Folding arm that carries one motor of a toy quadcopter; 200,000 a year. Datum: pivot axis, motor on +x, craft's body on −y, z = 0 at the guard's foot, mm.
- ABS post, 3.9 diameter, between shoulders at z 5.1 and 10.7. Another arm's hub turns directly above or below.
- Swing 33°. Wall edges stop the flanks, 5.5 apart at z 5.2: about 3.5 to 5.4 from the pivot when open, 6 to 7 when folded.
- Spring leaf, about z 5 to 10, crest 4.55 from the pivot: lift it 0.6 at mid-swing, when it lies at −109.5°.
- Motor 6.0 x 15, axis x 30.5, z 3.2 to 18.2, enters from below; lifts 0.15 N, runs warm.
- Guard cup from below: bore 7.82, floor z 3.1, top z 7.5, slits 1.1 wide at ±y ending at z 5.7. A notch toward the pivot, 5.8 wide, straddles the arm; a duct below it, 1.8 wide, x 25.4 to 30.4, brings the leads. It must hold, yet pull off by hand.
- Two 0.6 leads run from the motor's underside to the pivot's body side, laid in without threading, above a strip 15.4 x 3.64 x 0.8 that shuts them in.
- Knocks at the motor: about 3 N folds the arm; the other way, up to 47 mJ goes into the open stop.

Leads that are laid in rather than threaded decide the section: a channel open below, 5.5 mm wide and 6.2 mm deep with 0.9 mm walls. It also moulds with a straight draw. Nylon 6 turns well on an ABS post and survives press and snap fits.

The eye has a 4.0 mm bore and is 5.4 mm high, the most that fits between the shoulders with 0.1 mm at each end. Its tooth reaches 5.15 mm from the pivot and has straight flanks, so it bears along the leaf's width. Near the pivot the channel's walls grow to 1.7 mm, where the stops strike.

The pod's bore widens downward. Four straight ribs, 5.9 mm apart, grip the 6.0 mm motor, and lips at the top take its thrust. Four windows bare the can to the downwash. Outside, two 0.3 mm barbs with 30° backs catch the guard's slits. The pod's lower end stops the cup, and a lug 0.1 mm above the rim keeps it from tipping. Beads hold the strip.

The part in FreeCAD (millimetres):

```python
"""Arm B. Front left and rear right."""

import math
import FreeCAD as App
import Part
from FreeCAD import Vector

DRAFT = 1.0
FINE_DRAFT = 0.6
SLOT_DRAFT = 2.1
SHUT_DRAFT = 3.0
PLAY = 0.15
PIVOT_Y = 16.0
BARREL_R = 5.5
END_PLAY = 0.1
ARM_L = 30.5
ARM_ANGLE = 36.0
FOLD = 33.0  # the guards then stand 1.4 apart
STEP = 5.5
ARM_Z = 5.2
ARM_TOP_Z = 11.4
ARM_W = 5.5
ARM_WALL = 0.9
ARM_BEVEL = (1.3, 0.7)
EYE_D = 5.8
EYE_BORE = 4.0
EYE_TOP_Z = ARM_Z + STEP - END_PLAY
ROOT_X = 7.5
ROOT_WALL = 1.7
LEAD_NOTCH = (3.0, 4.7)
LEAD_NOTCH_H = 2.9
LEAD_NOTCH_R = 0.6
GUSSET = (2.6, 1.3, 2.4)
SPRING_T = 0.3
SPRING_BUMP = 1.05
SPRING_Y = 10.1
SPRING_LIFT = 0.6
TOOTH_REACH = PIVOT_Y - SPRING_Y - SPRING_T - SPRING_BUMP + SPRING_LIFT
TOOTH_W = (3.0, 1.7)
TOOTH_H = 4.7
TOOTH_R = 0.5
TOOTH_LEAD = (0.9, 25.0)
TOOTH_ANGLE = 90 + ARM_ANGLE - FOLD / 2
LEAD_GUIDE = (25.7, 1.4)
COVER_L = 15.4
COVER_T = 0.8
COVER_W = ARM_W - 2 * ARM_WALL - 0.06
COVER_X = ROOT_X + PLAY + COVER_L / 2
COVER_Z = ARM_Z + 0.65
COVER_RIB = (0.7, 2.4)
COVER_RIB_PITCH = 12.0
COVER_BEAD = (7.0, 0.22)
POD_D = 7.7
POD_SEAT_D = 7.9
POD_STEP_Z = 8.7
POD_TOP_Z = 18.9
POD_Z = 3.1
POD_WINDOW_W = 2.4
POD_WINDOW_Z = 12.5
POD_WINDOW_R = 0.6
POD_LIP = 0.7
POD_DRAFT = 0.55
POD_PLAY = 0.03
CRUSH = 0.05
CRUSH_R = 0.3
LUG_R = 5.0
LUG_W = 4.2
LUG_Z = (7.6, 12.3)
LUG_EDGE_R = 0.6
MOTOR_D = 6.0
MOTOR_L = 15.0
MOTOR_Z = 3.2
CUP_SLIT_W = 1.1
BARB = 0.3
BARB_SLOPE = 30.0  # off the axis, so that a guard pulls off unharmed at about 35 N
SIDES = (1, -1)
ORIGIN = Vector(0, 0, 0)
Z_DIR = Vector(0, 0, 1)


def lean(height, angle):
    return height * math.tan(math.radians(angle))


def prism(points, direction):
    """The polygon through the points, extruded."""
    return Part.Face(Part.makePolygon(points + points[:1])).extrude(direction)


def rounded(points, radii):
    """A closed outline through the points; radii maps the index of a corner to its radius."""
    edges, ends = [], []
    for i, p in enumerate(points):
        if i not in radii:
            ends.append((p, p, None))
            continue
        r = radii[i]
        back = (points[i - 1] - p).normalize()
        ahead = (points[(i + 1) % len(points)] - p).normalize()
        half = back.getAngle(ahead) / 2
        inward = (back + ahead).normalize()
        run = r / math.tan(half)
        middle = p + inward * (r / math.sin(half) - r)
        ends.append((p + back * run, p + ahead * run, middle))
    for i, (first, last, middle) in enumerate(ends):
        if middle is not None:
            edges.append(Part.Arc(first, middle, last).toShape())
        edges.append(Part.LineSegment(last, ends[(i + 1) % len(ends)][0]).toShape())
    return Part.Wire(edges)


def oblong(x, y, z, length, width):
    a, b = length / 2, width / 2
    corners = [(-a, -b), (a, -b), (a, b), (-a, b), (-a, -b)]
    return Part.makePolygon([Vector(x + u, y + v, z) for u, v in corners])


def hanging(x, y, z, length, width, depth, angle):
    """The oblong extruded downward, narrowing by the draft angle."""
    inset = lean(depth, angle)
    low = oblong(x, y, z - depth, length - 2 * inset, width - 2 * inset)
    return Part.makeLoft([low, oblong(x, y, z, length, width)], True, True)


def beam(half, top, start, bevel):
    """The arm's section run along x, drafted from its open underside."""
    narrow, (wide, high) = half - lean(top - ARM_Z, DRAFT), bevel
    flank = [(half, ARM_Z), (narrow, top - high), (narrow - wide, top)]
    section = flank + [(-y, z) for y, z in flank[::-1]]
    return prism([Vector(start, y, z) for y, z in section], Vector(ARM_L - start, 0, 0))


def pod_bore(z):
    """The radius of the pod's bore, which widens toward its open lower end."""
    return MOTOR_D / 2 + POD_PLAY + lean(MOTOR_Z + MOTOR_L - z, POD_DRAFT)


def pod_windows():
    slot = hanging(0, 0, POD_TOP_Z, POD_D + 2, POD_WINDOW_W + 0.25, POD_TOP_Z - POD_WINDOW_Z, SLOT_DRAFT)
    edges = [e for e in slot.Edges if abs(e.CenterOfMass.z - POD_WINDOW_Z) < 0.01 and e.Length > POD_D]
    slot = slot.makeFillet(POD_WINDOW_R, edges)
    return [slot.rotated(ORIGIN, Z_DIR, s * 45) for s in SIDES]


def lug_outline(z, inset):
    """The lug's plan, with its outer corners rounded between the flanks and the nose."""
    corner_r = LUG_EDGE_R + 0.2
    y, reach = LUG_W / 2 - corner_r, LUG_R - corner_r
    x, angle = math.sqrt(reach**2 - y**2), math.asin(y / reach)
    r, nose, half = corner_r - inset, LUG_R - inset, LUG_W / 2 - inset
    middle = (angle + math.pi / 2) / 2
    side = [
        (inset, half),
        (x, half),
        (x + r * math.cos(middle), y + r * math.sin(middle)),
        (nose * math.cos(angle), nose * math.sin(angle)),
    ]
    a, b, c, d = [Vector(u, -v, z) for u, v in side]
    e, f, g, h = [Vector(u, v, z) for u, v in side]
    return Part.Wire([
        Part.LineSegment(a, b).toShape(),
        Part.Arc(b, c, d).toShape(),
        Part.Arc(d, Vector(nose, 0, z), h).toShape(),
        Part.Arc(h, g, f).toShape(),
        Part.LineSegment(f, e).toShape(),
        Part.LineSegment(e, a).toShape(),
    ])


def pod():
    """The motor pod about its own axis. The motor goes in from below, between four crush ribs, up to the lips of four prongs; lug and barbs hold the guard."""
    outer, shoulder = POD_SEAT_D / 2, MOTOR_Z + MOTOR_L
    step, lip = outer - lean(POD_STEP_Z - ARM_Z, POD_DRAFT), pod_bore(shoulder) - POD_LIP
    neck, top = (POD_D / 2 - lean(z - ARM_Z, POD_DRAFT) for z in (POD_STEP_Z, POD_TOP_Z))

    lug = Part.makeLoft([lug_outline(LUG_Z[0], 0), lug_outline(LUG_Z[1], lean(LUG_Z[1] - LUG_Z[0], DRAFT))], True, True)
    edges = [e for e in lug.Edges if abs(e.CenterOfMass.z - LUG_Z[1]) < 0.01 and e.CenterOfMass.x > 1]
    lug = lug.makeFillet(LUG_EDGE_R, edges)
    lug = lug.cut(Part.makeCylinder(pod_bore(POD_Z) + 0.2, POD_TOP_Z))

    section = [
        (pod_bore(POD_Z), POD_Z),
        (outer - 0.1, POD_Z),
        (outer, POD_Z + 0.3),
        (outer, ARM_Z),
        (step, POD_STEP_Z),
        (neck, POD_STEP_Z + 0.1),
        (top, POD_TOP_Z),
        (lip, POD_TOP_Z),
        (lip, shoulder),
        (pod_bore(shoulder), shoulder),
    ]
    outline = rounded([Vector(0, y, z) for y, z in section], {6: 0.4})
    tube = Part.Face(outline).revolve(ORIGIN, Z_DIR, 360)
    for window in pod_windows():
        tube = tube.cut(window)
    tube = tube.fuse(lug)

    rib_x = MOTOR_D / 2 - CRUSH + CRUSH_R
    rib = Part.makeCylinder(CRUSH_R, shoulder - POD_Z - 1, Vector(rib_x, 0, POD_Z + 1))
    rib = rib.fuse(Part.makeCone(CRUSH_R / 6, CRUSH_R, 0.9, Vector(rib_x, 0, POD_Z + 0.1)))
    for i in range(4):
        tube = tube.fuse(rib.rotated(ORIGIN, Z_DIR, i * 90))

    # the barbs catch under the ends of the cup's slits
    barb = [(outer - 0.3, ARM_Z - 1.8), (outer + BARB, ARM_Z), (outer - 0.3, ARM_Z + (BARB + 0.3) / lean(1, BARB_SLOPE))]
    barb_w = CUP_SLIT_W - 2 * PLAY
    for s in SIDES:
        tube = tube.fuse(prism([Vector(-barb_w / 2, s * y, z) for y, z in barb], Vector(barb_w, 0, 0)))
    return tube.removeSplitter()


def tooth():
    """The detent's tooth on the eye: straight like a gear's, so that it bears all along. Its top is a lead-in for the leaf."""
    (root, tip), (lead, slope), foot = TOOTH_W, TOOTH_LEAD, EYE_BORE / 2 - 0.5
    plans = []
    for height, inset in ((0, 0), (TOOTH_H - lead, 0), (TOOTH_H, lean(lead, slope))):
        corners = [
            (foot, inset - root / 2),
            (TOOTH_REACH - inset, inset - tip / 2),
            (TOOTH_REACH - inset, tip / 2 - inset),
            (foot, root / 2 - inset),
        ]
        r = TOOTH_R - inset / 2
        plans.append(rounded([Vector(x, y, ARM_Z + height) for x, y in corners], {1: r, 2: r}))
    return Part.makeLoft(plans, True, True)


def lead_channel():
    """The hollow of the arm: narrower where the stops bear, with the notch by which the leads leave it beside the pivot, and two cheeks that hold them over the guard's duct."""
    x, y = sum(LEAD_NOTCH) / 2 + 0.1, ARM_W / 2 - 0.7
    length, width = LEAD_NOTCH[1] - LEAD_NOTCH[0], 3.4
    inset, notch_top = lean(LEAD_NOTCH_H, SHUT_DRAFT), ARM_Z + LEAD_NOTCH_H
    notch = Part.makeLoft([oblong(x, y, ARM_Z, length, width), oblong(x, y, notch_top, length - 2 * inset, width - 2 * inset)], True, True)
    edges = [e for e in notch.Edges if abs(e.CenterOfMass.z - notch_top) < 0.01 and e.Length > length]
    notch = notch.makeFillet(LEAD_NOTCH_R, edges)

    channel = beam(ARM_W / 2 - ROOT_WALL, EYE_TOP_Z - ARM_WALL, LEAD_NOTCH[0], (0.3, 0.3))
    channel = channel.fuse(beam(ARM_W / 2 - ARM_WALL, ARM_TOP_Z - ARM_WALL, ROOT_X, (0.8, 0.4)))
    depth, seat_r = ARM_TOP_Z - ARM_Z, (POD_SEAT_D + 0.3) / 2
    channel = channel.cut(Part.makeCone(seat_r - lean(depth, DRAFT), seat_r, depth, Vector(ARM_L, 0, ARM_Z)))
    for s in SIDES:
        channel = channel.cut(hanging(LEAD_GUIDE[0] + 2, s * (LEAD_GUIDE[1] / 2 + 0.95), ARM_TOP_Z, 4, 2, depth, FINE_DRAFT))
    return channel.fuse(notch).removeSplitter()


def make_arm_a():
    """Front right and rear left. The pivot is the origin, the pod lies on +x, the body on +y."""
    half, roof = ARM_W / 2, ARM_TOP_Z - ARM_WALL
    pod_wall = ARM_L - POD_D / 2
    arm = beam(half, ARM_TOP_Z, 0, ARM_BEVEL)
    gusset = [(pod_wall - GUSSET[0], ARM_TOP_Z), (pod_wall + 0.4, ARM_TOP_Z), (pod_wall + 0.4, ARM_TOP_Z + GUSSET[1])]
    arm = arm.fuse(prism([Vector(x, -GUSSET[2] / 2, z) for x, z in gusset], Vector(0, GUSSET[2], 0)))
    arm = arm.cut(Part.makeCylinder(MOTOR_D / 2 + 0.3, POD_TOP_Z, Vector(ARM_L, 0, 0)))
    arm = arm.fuse(pod().translated(Vector(ARM_L, 0, 0)))
    # room for the other arm's eye
    arm = arm.cut(Part.makeCylinder(BARREL_R - PLAY, 1, Vector(0, 0, EYE_TOP_Z)))
    eye_h = EYE_TOP_Z - ARM_Z
    arm = arm.fuse(Part.makeCone(EYE_D / 2, EYE_D / 2 - lean(eye_h, POD_DRAFT), eye_h, Vector(0, 0, ARM_Z)))
    arm = arm.fuse(tooth().rotated(ORIGIN, Z_DIR, TOOTH_ANGLE))
    arm = arm.cut(Part.makeCylinder(EYE_BORE / 2, STEP, Vector(0, 0, ARM_Z)))
    sink_r = EYE_BORE / 2 + 0.2
    arm = arm.cut(Part.makeCone(sink_r, 0, sink_r / lean(1, 60 / 2), Vector(0, 0, ARM_Z)))
    arm = arm.removeSplitter().cut(lead_channel())

    # Two seats and an end stop for the cover, against the outer wall so that the leads pass, and the beads that catch it
    ribs = [(COVER_X + s * COVER_RIB_PITCH / 2, COVER_Z + COVER_T) for s in SIDES] + [(COVER_X + (COVER_L + COVER_RIB[0]) / 2 + PLAY, COVER_Z)]
    for x, z in ribs:
        arm = arm.fuse(hanging(x, (COVER_RIB[1] - COVER_W - 0.4) / 2, roof + 0.2, COVER_RIB[0] + 0.1, COVER_RIB[1] + 0.4, roof + 0.2 - z, FINE_DRAFT))
    wall = half - ARM_WALL
    bead = [
        (wall + 0.2, ARM_Z),
        (wall + 0.2, COVER_Z),
        (wall - 0.02, COVER_Z),
        (wall - COVER_BEAD[1], COVER_Z - 0.15),
        (wall - COVER_BEAD[1], COVER_Z - 0.25),
        (wall, ARM_Z),
    ]
    for s in SIDES:
        arm = arm.fuse(prism([Vector(COVER_X - COVER_BEAD[0] / 2, s * y, z) for y, z in bead], Vector(COVER_BEAD[0], 0, 0)))
    return arm.removeSplitter()


result = make_arm_a().mirror(ORIGIN, Vector(0, 1, 0))
Part.show(result)
```
